- Front bearing of an air cylinder's rod, which slides and may also turn.
- Rod: hard-chromed steel, 20 f8, up to 0.5 m/s.
- Housing: aluminium collar with a 23 H7 seat, 9 mm deep from its front face to a shoulder with a 20.6 mm hole. The bushing enters from the front and must not stand out.
- Nothing else holds it, and the outgoing rod drags it toward the open end.
- Load: 69 N across the rod, from 10 N at the extended tip.
- Greased once at assembly; dry hall, -10 to 60 °C.
- 20,000 a year.

With one greasing for life, the bearing has to carry its own lubricant. Oil-filled sintered bronze does, and pressing gives the shape without cutting, which would close the pores in the bore.

The length is 8 mm, 1 mm short of the seat's mouth. The load is then 69 / (20 x 8) = 0.43 MPa, and at 0.5 m/s the product is 0.22 MPa m/s, light for this material.

The outside is 23.06 ±0.02. In a 23 H7 seat that gives 0.019 to 0.080 of interference, the only thing that holds the bushing. The press fit also closes the bore, so it is made 20.06 +0.04/0. Even if all 0.080 came through, 19.98 would be left, the rod's upper limit. The collar gives too, so some play remains.

Both ends have 0.3 chamfers, inside and out, as lead-ins. Each stops at a 0.15 flat, because a punch with a feather edge would chip.

The part in FreeCAD (millimetres):

```python
"""Bushing. Oil-filled rod bearing, at its free size; origin on its rear face."""

import FreeCAD as App
import Part
from FreeCAD import Vector

ROD_D = 20
EDGE = 0.3  # broken edges
BUSH_D = 23
BUSH_L = 8
BUSH_PRESS = 0.06  # in an H7 seat; it alone keeps the bushing from following the rod out
BUSH_LAND = 0.15  # the flat that the punch leaves at the foot of each chamfer
BUSH_BORE = ROD_D + 0.06  # free; the press fit closes it to a running fit on the chromed rod

outer, inner = (BUSH_D + BUSH_PRESS) / 2, BUSH_BORE / 2
wall = Part.makePolygon([
    Vector(inner + BUSH_LAND + EDGE, 0, 0),
    Vector(inner + BUSH_LAND, 0, EDGE),
    Vector(inner, 0, EDGE),
    Vector(inner, 0, BUSH_L - EDGE),
    Vector(inner + BUSH_LAND, 0, BUSH_L - EDGE),
    Vector(inner + BUSH_LAND + EDGE, 0, BUSH_L),
    Vector(outer - BUSH_LAND - EDGE, 0, BUSH_L),
    Vector(outer - BUSH_LAND, 0, BUSH_L - EDGE),
    Vector(outer, 0, BUSH_L - EDGE),
    Vector(outer, 0, EDGE),
    Vector(outer - BUSH_LAND, 0, EDGE),
    Vector(outer - BUSH_LAND - EDGE, 0, 0),
    Vector(inner + BUSH_LAND + EDGE, 0, 0),
])
bushing = Part.Face(wall).revolve(Vector(0, 0, 0), Vector(0, 0, 1), 360)

result = bushing
Part.show(result)
```
